Close the front of a drive housing round its turning sleeve, and hide the gap there from people who look at it from ahead.

Datum: spin axis, at the front bearing plate's front face.
- Bearing plate: 44 mm wide, 10 thick, on the floor plate, whose top is 39 mm below the axis. The floor plate is 4 mm thick, and its front edge is at the datum too.
- Turning sleeve: 16 mm diameter. From 21 mm ahead it grows to a 22 mm hub.
- Housing cover: inside 85 mm wide, 39.5 high above the axis, upper corners cut by 4.5 mm; its front edge is 3 mm ahead. It comes down over this part and is screwed to it from both sides, 5 mm behind the datum, 35.5 below the axis.
- Floor screws, 2.9 mm, come up at 27 mm each side, 5 mm behind.

No load but the cover's screws. One a year, indoors.

Wall, collar and fixing feet come out as one powder-printed PA12 piece.

The wall is 2.5 mm thick and flush with the cover's front edge, which leaves 0.5 mm to the bearing plate. Its outline is 0.3 mm inside the cover, so only the feet below touch the cover as it comes down.

From straight ahead, the 22 mm hub covers the gap round the sleeve. From the side it is hidden by a cup, 46 mm in diameter, that reaches to 19 mm ahead of the datum, 2 mm short of the turning hub. At a slant, up to about 40° off the axis, the gap can still be glimpsed between the hub and the cup's rim. People ahead who stand to one side or look down can see it, so that need is missed. A lip inside the cup's rim, 2 mm thick, must narrow its mouth from 40 to 20 mm. A line of sight from the bore's edge past the hub's edge crosses the rim at 9 + 2 x 14 / 16 = 10.75 mm from the axis, so a lip that reaches in to 10 mm blocks it, and stays 2 mm clear of both sleeve and hub. The bore is 18 mm, 1 mm clear of the sleeve all round. The cup's floor slopes inward to the bore.

Two feet stand on the floor plate, from 23 mm out, so they pass the bearing plate by 1 mm. They are 10 mm high and reach to the cover's inner face, so the side screws pull the cover against something solid. The side pilots are 8 mm deep and end short of the floor screws.

The model, in FreeCAD:

```python
"""Body front. The front wall, with a cup round the hub's sleeve and two feet on the floor plate.

The origin is on the spin axis, 143 mm ahead of the brief's datum; y runs rearward and z up.
"""

import FreeCAD as App
import Part
from FreeCAD import Vector

PILOT = {2.2: 1.7, 2.9: 2.3, 3.5: 2.8}  # for tapping screws in plastic
PUSH_FIT = 0.3  # gap between the wall's outline and the cover
SLEEVE_OD = 16
BODY_HALF, BODY_TOP, BODY_Y, BODY_WALL, BODY_CHAMFER = 45, 42, (140, 301), 2.5, 6
FLOOR_Z = (-43, -39)
NOSE_D, NOSE_FRONT = 46, 124
PLATE_HALF = 22
END_FEET = (27, 148)
FOOT_HEIGHT = 10
SIDE_SCREW_Z = -35.5
WAY = {"X": Vector(1, 0, 0), "Y": Vector(0, 1, 0), "Z": Vector(0, 0, 1)}


def point(axis, u, v, level):
    """A point on a plane across an axis. Its coordinates are (y, z) for X, (x, z) for Y and (x, y) for Z."""
    return {"X": Vector(level, u, v), "Y": Vector(u, level, v), "Z": Vector(u, v, level)}[axis]


def outline(axis, points, level=0):
    corners = [point(axis, u, v, level) for u, v in points]
    return Part.Face(Part.makePolygon(corners + corners[:1]))


def prism(axis, points, span):
    """Extrudes a flat outline along an axis, from one level to another."""
    return outline(axis, points, min(span)).extrude(WAY[axis] * (max(span) - min(span)))


def rods(axis, centres, d, span):
    return [Part.makeCylinder(d / 2, max(span) - min(span), point(axis, u, v, min(span)), WAY[axis]) for u, v in centres]


def block(x, y, z):
    return Part.makeBox(abs(x[1] - x[0]), abs(y[1] - y[0]), abs(z[1] - z[0]), Vector(min(x), min(y), min(z)))


def both(half):
    return -half, half


def pair(x, other):
    return [(-x, other), (x, other)]


def symmetric(half):
    """An outline from its +x half."""
    return half + [(-x, v) for x, v in reversed(half) if x]


def body_section(inset):
    x, top, c = BODY_HALF - inset, BODY_TOP - inset, BODY_CHAMFER - 0.6 * inset
    return symmetric([(x, FLOOR_Z[0]), (x, top - c), (x - c, top)])


r, bore, wall, inside = NOSE_D / 2, SLEEVE_OD / 2 + 1, (BODY_Y[0], BODY_Y[0] + BODY_WALL), BODY_HALF - BODY_WALL
foot = (FLOOR_Z[1], FLOOR_Z[1] + FOOT_HEIGHT)

front = prism("Y", body_section(BODY_WALL + PUSH_FIT), wall)
cup = outline("Z", [(bore, wall[0]), (r, wall[0]), (r, NOSE_FRONT + 1), (r - 1, NOSE_FRONT), (r - 3, NOSE_FRONT), (r - 3, NOSE_FRONT + 3), (bore, wall[0] - 2)])
front = front.fuse(cup.revolve(Vector(0, 0, 0), WAY["Y"], 360))
front = front.cut(rods("Y", [(0, 0)], 2 * bore, wall))

added = [prism("X", [(NOSE_FRONT + 1, r - 2), (wall[0], r - 2), (wall[0], bore + 3), (NOSE_FRONT + 1, r - 8)], both(1.5))]  # rib in the top of the cup
holes = rods("Z", pair(*END_FEET), PILOT[2.9], foot)
for side in (-1, 1):
    added.append(block((side * (PLATE_HALF + 1), side * inside), (wall[1], END_FEET[1] + 4), foot))
    holes += rods("X", [(END_FEET[1], SIDE_SCREW_Z)], PILOT[2.9], (side * (inside - 8), side * inside))

result = front.fuse(added).cut(holes).removeSplitter()
Part.show(result)
```
